Behind a vehicle's outer side cover sits a 660 V switchgear cabinet. It needs a door that keeps out dust and spray (IP54) and that nobody opens without a tool. It comes off only for service.

The cabinet's front frame has an opening of 1,030 x 1,120 mm with at least 30 mm of flat steel round it. We seal with foam strip, 25 mm wide and 6 thick, squeezed to 4. The frame can be tapped M6 wherever you want screws.

The main disconnect's square shaft comes through the door 15 mm to the right of the opening's middle and 415 mm below it. Its rotary handle mounts on the door: it needs a 35 mm hole for the shaft and has two M6 screws, 75 mm either side. The handle releases the door only when the disconnect is off; the battery's leads up to the disconnect stay live. Sixty a year.

A flat sheet that is screwed on all round squeezes the foam evenly and needs no hinges or latches. It measures 1,080 x 1,170 mm, which is the opening plus 25 mm a side, just the width of the strip.

Sixteen screws go through the middle of the foam, 264 mm apart along top and bottom and 286 along the sides. The 7.5 mm holes allow for small errors between door and frame. A hex key is needed to open it, as asked. For an even squeeze the screws also need stops: tightened home without them, they crush the foam and dish the sheet. So each passes through a steel spacer, 12 mm across and 4 thick, in a 12 mm hole in the foam. That leaves 6.5 mm of foam on either side of it.

Mild steel of 3 mm is stiff enough between the screws. The door weighs 30 kg, so two people lift it off; that is acceptable for a door opened only for service.

The whole sheet is laser-cut in one go, including the 35 mm hole for the shaft and two of 6.6 for the handle. With no bends the sheet stays flat, which the seal depends on. The corners have a radius of 10, and paint protects the steel.

Paint and foam also insulate the door from the cabinet. At 660 V it must have an earth lead, or a loose lead inside could make the door live. So an M6 stud, 20 mm long, is welded to the inside at mid-height, 50 mm in from the right-hand edge. A 16 mm² earth strap joins it to the back of the frame, at an M6 hole that the foam covers. Both ends sit on bare steel. The strap is 300 mm long, so that it can be undone once the door is off its screws.

With the handle at off and the door away, the battery's leads still bring 660 V to the disconnect. A warning sign, glued to the door's outside above the handle, says so: "660 V up to the disconnect, even when off".

The model, in CadQuery:

```python
"""Power door."""

import cadquery as cq


def grid(xs, ys):
    return [(x, y) for x in xs for y in ys]


def row(count, pitch, y):
    return [(pitch * (k - (count - 1) / 2), y) for k in range(count)]


def both(size):
    return (-size, size)


CLEAR = {3: 3.2, 4: 4.5, 6: 6.6, 8: 9, 10: 11, 12: 13.5, 16: 17.5, 20: 22, 24: 25}
PANEL_HOLE = 7.5
SERVICE_SCREWS = grid(both(75), (0,))
DOOR_T = 3
GASKET_W = 25
DOOR_H = 1170
DOOR_W = -25
WIDE_DOOR = 1080
WIDE_DOOR_U = 185
DISCONNECT_AT = (200, -440)
HANDLE_HOLE = 35
HANDLE_AT = (DISCONNECT_AT[0] - WIDE_DOOR_U, DISCONNECT_AT[1] - DOOR_W)
EARTH_STUD = (6, 20)  # M6, welded to the inside: diameter and length; the steel round its foot stays free of paint
EARTH_AT = (WIDE_DOOR / 2 - 50, 0)  # clear of foam and frame


def gasket_screws(width, height=DOOR_H, pitch=280):
    """Screw places round a door or a lid, in the middle of its gasket."""
    across, up = width - GASKET_W, height - GASKET_W
    columns, rows = round(across / pitch), round(up / pitch)
    return [place for w in both(up / 2) for place in row(columns + 1, across / columns, w)] + grid(both(across / 2), [w for w, _ in row(rows - 1, up / rows, 0)])


def door(width):
    return (
        cq.Workplane("XY")
        .rect(width, DOOR_H)
        .extrude(DOOR_T)
        .edges("|Z")
        .fillet(10)
        .faces(">Z")
        .workplane(origin=(0, 0, 0))
        .pushPoints(gasket_screws(width))
        .hole(PANEL_HOLE)
    )


stud = cq.Workplane("XY").center(*EARTH_AT).circle(EARTH_STUD[0] / 2).extrude(-EARTH_STUD[1])

result = (
    door(WIDE_DOOR)
    .faces(">Z")
    .workplane(origin=(0, 0, 0))
    .pushPoints([HANDLE_AT])
    .hole(HANDLE_HOLE)
    .faces(">Z")
    .workplane(origin=(0, 0, 0))
    .pushPoints([(HANDLE_AT[0] + u, HANDLE_AT[1] + w) for u, w in SERVICE_SCREWS])
    .hole(CLEAR[6])
    .union(stud)
)
```
